Valve body of a wall outlet for a shower hose. Distances run from its wall end along the handle's axis.
- Supply: 1/2-14 NPT nipple on the axis, tight at 13.6 to 15.4 mm; tightened by spanner.
- Headwork from the front: Ø24 flange seated at 41; below it a Ø18.5 neck, 2.3 long, with O-ring 18 × 1.8, then G1/2 to 9 deep; Ø15.8 end seal 21 deep; side windows 11 to 15.5 deep. A 17 mm socket tightens it.
- Outlet axis at 25, square downwards: check cartridge for a 15 mm bore, 11.5 long. An M20 × 1 adapter seats on a shoulder 16 from the handle's axis; the branch ends at 24, on a flat seal.
- Rubber disc, bore 28.2, slides on Ø29 from 0 to 10. Cover hole Ø29.3 slides between 41.5 and 45.5; the cover's Ø58.3 bore passes over everything.
- 16 bar proof, 70 °C; 335 N down at the outlet; 20 N m on the adapter.
- 12,000 a year.

The body joins two axes at right angles and must hold pressure, so it is hot forged in brass CW617N and turned from its three ends. Both axes lie in the parting plane. The ends have 1 mm of stock. Outside that the die needs 4° of draft, which the model leaves out because turning removes it.

Flats 27 mm apart take the spanner. They leave 2.75 mm of wall round the 21.5 mm ring chamber, which collects water from the headwork's windows. A 9 mm drilling leads from there to the check valve's bore.

The O-ring's recess is 21.4 mm, so the gap is (21.4 − 18.5)/2 = 1.45 mm and the 1.8 mm cord is squeezed by 19 %. The flange sits in a 26 mm bore that lets the socket in, and the nose runs on to 45.5 mm to guide the cover.

The branch's thinnest wall is 1.75 mm at the thread relief: 1.6 × 15/(2 × 1.75) = 7 MPa at proof pressure. Tightening the adapter adds about 54 MPa.

The model, in FreeCAD:

```python
"""Body. Its wall end is at z = 0, z runs along the handle's axis, and the outlet, which points down in use, points to -Y."""

import FreeCAD as App
import Part
from FreeCAD import Vector

NPT_L, NPT_TAPER = 16, 16  # inlet 1/2-14 NPT to ASME B1.20.1, taper 1:16, pitch diameter 19.77 at the mouth; sealed with tape
NPT_D, NPT_BORE = 21.14, 18.6  # its major and minor diameter at the mouth; the crests are cut 0.06 lower than the standard's
G_D = 20.955
LEAD = 0.5
EASE = 0.3
FINE_CHAMFER = 0.7
POCKET_LEAD = 1
OUTLET_AT = 25
HEAD_DOWN = 21
HEAD_PORT = 10
HEAD_NECK_L = 2.3
HEAD_AT = 41
CHECK_BORE = 15
POCKET_L = 12
BODY_D, BODY_L, BODY_AF, FLAT_L, BODY_BLEND, FORGE_STOCK = 31, 45.5, 27, 14, 2, 1
LAND_D, SPIGOT_L, NOSE_L = 29, 10, 7  # the disc slides on the spigot, the cover on the nose
INLET_L, PORT_D, SEAT_AT = 18, HEAD_PORT + 1, HEAD_AT - HEAD_DOWN
CHAMBER_D, CHAMBER_L = 21.5, 11
FLANGE_BORE, ORING_BORE, ORING_DEEP, ORING_LEAD = 26, 21.4, HEAD_NECK_L, 0.6  # a 17 mm socket enters the flange's bore
BOSS_D, BRANCH_D, BRANCH_FROM, BRANCH_END, BRANCH_NECK, FINE_RELIEF, DOWN_D = 22.5, 20, 16, 24, 18.5, 2, 9
BRANCH_PLACEMENT = App.Placement(Vector(0, 0, OUTLET_AT), App.Rotation(Vector(1, 0, 0), 90))  # turns z to -Y


def section(*corners):
    """A half section through corners (r, z)."""
    points = [Vector(r, 0, z) for r, z in corners]
    return Part.Face(Part.makePolygon(points + points[:1]))


def make_body_forging():
    """The forged tee, with stock on its three ends and a spanner flat on each side."""
    r, flat, near, far = BODY_D / 2, BODY_AF / 2, OUTLET_AT - FLAT_L / 2, OUTLET_AT + FLAT_L / 2
    boss = Part.makeCylinder(BOSS_D / 2, BRANCH_END + FORGE_STOCK, Vector(0, 0, OUTLET_AT), Vector(0, -1, 0))
    forging = Part.makeCylinder(r, BODY_L + 2 * FORGE_STOCK, Vector(0, 0, -FORGE_STOCK)).fuse(boss)
    seam = [e for e in forging.Edges if not isinstance(e.Curve, (Part.Line, Part.Circle))]
    forging = forging.makeFillet(BODY_BLEND, seam)

    profile = section((flat, near), (flat + 3, near - 3), (flat + 3, far + 3), (flat, far))
    notch = profile.translated(Vector(0, -r, 0)).extrude(Vector(0, 2 * r, 0))
    corners = [e for e in notch.Edges if abs(e.CenterOfMass.x - flat) < 1e-4 and abs(e.CenterOfMass.y) < 1e-4]
    notch = notch.makeFillet(3, corners)
    return forging.cut(notch).cut(notch.mirror(Vector(0, 0, 0), Vector(1, 0, 0)))


land, nose, clear = LAND_D / 2, BODY_L - NOSE_L, BODY_D
branch, neck, pocket, floor = BRANCH_D / 2, BRANCH_NECK / 2, CHECK_BORE / 2, BRANCH_END - POCKET_L
inlet = [((d - z / NPT_TAPER) / 2, z) for d, z in ((NPT_D, 0), (NPT_D, NPT_L), (NPT_BORE, NPT_L), (NPT_BORE, INLET_L))]

# spigot and nose
turned = section(
    (0, 0), (land - LEAD, 0), (land, LEAD), (land, SPIGOT_L), (clear, SPIGOT_L),
    (clear, nose), (land, nose), (land, BODY_L - EASE), (land - EASE, BODY_L), (0, BODY_L),
).revolve(Vector(0, 0, 0), Vector(0, 0, 1), 360)

# tapered inlet, port, seat, ring chamber, headwork thread, O-ring recess and flange seat
bore = section(
    (0, 0), *inlet, (PORT_D / 2, INLET_L),
    (PORT_D / 2, SEAT_AT), (CHAMBER_D / 2, SEAT_AT), (CHAMBER_D / 2, SEAT_AT + CHAMBER_L), (G_D / 2, SEAT_AT + CHAMBER_L),
    (G_D / 2, HEAD_AT - ORING_DEEP), (ORING_BORE / 2, HEAD_AT - ORING_DEEP), (ORING_BORE / 2, HEAD_AT - ORING_LEAD),
    (ORING_BORE / 2 + EASE, HEAD_AT), (FLANGE_BORE / 2, HEAD_AT), (FLANGE_BORE / 2, BODY_L), (0, BODY_L),
).revolve(Vector(0, 0, 0), Vector(0, 0, 1), 360)

# branch thread, check valve pocket and the drilling up to the chamber
outlet = section(
    (0, 5), (DOWN_D / 2, 5), (DOWN_D / 2, floor), (pocket, floor), (pocket, BRANCH_END - POCKET_LEAD), (pocket + EASE, BRANCH_END),
    (branch - FINE_CHAMFER, BRANCH_END), (branch, BRANCH_END - FINE_CHAMFER), (branch, BRANCH_FROM + FINE_RELIEF), (neck, BRANCH_FROM + FINE_RELIEF),
    (neck, BRANCH_FROM), (BOSS_D, BRANCH_FROM), (BOSS_D, clear), (0, clear),
).revolve(Vector(0, 0, 0), Vector(0, 0, 1), 360)
outlet.Placement = BRANCH_PLACEMENT

result = make_body_forging().common(turned).cut(bore).cut(outlet).removeSplitter()
Part.show(result)
```
